Cables and bolt heads lie open on top of a steering yoke, right above a muddy tyre. Cover the inboard part of it.

Datum: steering axis, at the yoke's top face; y outboard.
- Yoke: 25 mm thick. Its flanks run from (±92, −76) to (±201, 98).
- Steering shaft: 75 mm across where it passes through the cover. It turns with the yoke.
- Highest bolt heads: 24 mm.
- Four posts with M4 threads, 30 mm high, at (±120, 12) and (±52, −60).
- The arm above sweeps across at 38 mm.
- A second cover closes the outboard part and slides off outward. Its edge lies at y 2 within x ±53, and at y 54 from there to x ±179. Then it slants down to (±214, 110), 12 mm below the datum.
- The leg's own cover starts at y 88, and its top is 16 mm below the datum.
- Splashes and stones; no load. 240 a year.

Between the posts at 30 mm and the arm at 38 there is room for a thin lid only. A 2 mm sheet puts the top at 32 mm, so low button heads still pass under the arm. 5052 aluminium bends well and stands the wet.

The top is one flat facet, with an apron at the back and a flank on each side. These run 6 mm outside the yoke and reach down to its underside, so most splashes from the tyre stay out. A 4 mm slot between yoke and sheet is still open below. At y 85 the flanks step up to 12 mm below the datum, which clears the top of the leg's cover.

The top's edge follows the second cover with a 2 mm seam. A notch 110 mm wide reaches back to the axis, and its edge there takes half of a 78 mm hole, 1.5 mm clear of the shaft. The other cover can thus leave outward while this one stays. All facets are flat: laser cut, folded, powder coated.

The model, in CadQuery:

```python
"""Yoke hood. The inboard half of the dark lid over the yoke. The steering axis is x = y = 0; the yoke's top face, the brief's datum, lies at z = 760."""

import math
import cadquery as cq

SKIN = 2
SEAL = (75, 100, 10)
LEG_IN = 88
YOKE_LOW = 735
YOKE_CROWN = 792
YOKE_PLAN = [(201, 202), (201, 98), (92, -76)]
HOOD_TOP, HOOD_RIM = (179, 180), (214, 220, 748)
HOOD_SCREWS = [(s * x, y) for x, y in ((120, 12), (52, -60)) for s in (1, -1)]
HOOD_TONGUE = 55
CLEAR = {3: 3.4, 4: 4.5, 5: 5.5, 6: 6.6, 8: 9, 10: 11, 12: 13.5}


def both_x(half):
    """An outline from its +x half."""
    return [*half, *[(-x, y) for x, y in reversed(half)]]


def at_z(points, z):
    return [(x, y, z) for x, y in points]


def folded(facets, thickness, radius, seam=0.25):
    """Sheet bent to these outer faces. The first lies flat, its corners counterclockwise seen from outside;
    each other one is bent from the first before it that shares an edge with it. Where others meet, a seam is left."""
    facets = [[cq.Vector(*p) for p in f] for f in facets]
    sides = lambda f: list(zip(f, f[1:] + f[:1]))
    key = lambda a, b: tuple(round(v, 3) for v in (*a.toTuple(), *b.toTuple()))
    owner, bends = {key(a, b): 0 for a, b in sides(facets[0])}, {}
    for i in range(1, len(facets)):
        shared = [(owner[key(p, q)], p is a) for a, b in sides(facets[i]) for p, q in ((a, b), (b, a)) if key(p, q) in owner]
        bends[i], same_way = min(shared)
        facets[i] = facets[i][::-1] if same_way else facets[i]
        owner.update({key(a, b): i for a, b in sides(facets[i])})
    normals = [sum((a.cross(b) for a, b in sides(f)), cq.Vector()).normalized() for f in facets]
    solids, ends = [], {}
    for i, (facet, normal) in enumerate(zip(facets, normals)):
        lines = []
        for a, b in sides(facet):
            j, along = owner.get(key(b, a)), (b - a).normalized()
            half = 0 if j is None else math.tan(normal.getAngle(normals[j]) / 2)
            back = 0 if j is None else (radius + thickness) * half if bends.get(i) == j or bends.get(j) == i else thickness * half + seam
            lines.append((a + normal.cross(along) * back, along, j))
        corners = [q + e * ((p - q).dot(normal.cross(d)) / e.dot(normal.cross(d))) if d.cross(e).Length > 1e-6 else q for (p, d, _), (q, e, _) in zip(lines[-1:] + lines, lines)]
        ends.update({(i, line[2]): side for line, side in zip(lines, sides(corners))})
        face = cq.Face.makeFromWires(cq.Wire.makePolygon(corners, close=True))
        solids.append(cq.Solid.extrudeLinear(face, normal * -thickness))
    for child, parent in bends.items():
        (a, b), (c, d), normal = ends[parent, child], ends[child, parent], normals[parent]
        along = (b - a).normalized()
        a, b = a + along * max((d - a).dot(along), 0), b + along * min((c - b).dot(along), 0)
        others = [p for other, mate in bends.items() if other != child for p in (*ends[mate, other], *ends[other, mate])]
        a, b = (p + along * (s * thickness * any((p - q).Length < 3 * thickness for q in others)) for p, s in ((a, 1), (b, -1)))  # reliefs where two bends meet
        edge = cq.Face.makeFromWires(cq.Wire.makePolygon([a, b, b - normal * thickness, a - normal * thickness], close=True))
        pivot = a - normal * (radius + thickness)
        solids.append(cq.Solid.revolve(edge, math.degrees(normal.getAngle(normals[child])), pivot, pivot + along))
    return solids[0].fuse(*solids[1:], tol=1e-4).clean()


def hood_edge(y):
    """The hood's half width where it follows the yoke's slanted flanks."""
    (x1, y1), (x2, y2) = YOKE_PLAN[1:]
    return x2 + 7 + (x1 - x2) / (y1 - y2) * (y - y2)


def hood_waist(x):
    return (x - hood_edge(0)) / (hood_edge(1) - hood_edge(0))


def sides_of(*points):
    """A facet on the +x side, and its twin."""
    return [[(s * x, y, z) for x, y, z in points] for s in (1, -1)]


(tx, _), (rx, _, rz), back, step = HOOD_TOP, HOOD_RIM, YOKE_PLAN[2][1] - 6, LEG_IN - 3
top = at_z(both_x([(hood_edge(back), back), (tx, hood_waist(tx)), (HOOD_TONGUE, hood_waist(tx)), (HOOD_TONGUE, 0)]), YOKE_CROWN)
heel = (hood_edge(back), back, YOKE_LOW)
apron = [top[0], heel, (-heel[0], *heel[1:]), top[-1]]
flanks = sides_of(top[0], heel, (hood_edge(step), step, YOKE_LOW), (hood_edge(step), step, rz), (rx, hood_waist(rx), rz), top[1])

holes = (
    cq.Workplane("XY", origin=(0, 0, YOKE_CROWN))
    .circle((SEAL[0] + 3) / 2)
    .extrude(-SKIN)
    .pushPoints(HOOD_SCREWS)
    .circle(CLEAR[4] / 2)
    .extrude(-SKIN)
)
hood = cq.Workplane(obj=folded([top, apron, *flanks], SKIN, SKIN)).cut(holes)

result = hood
```
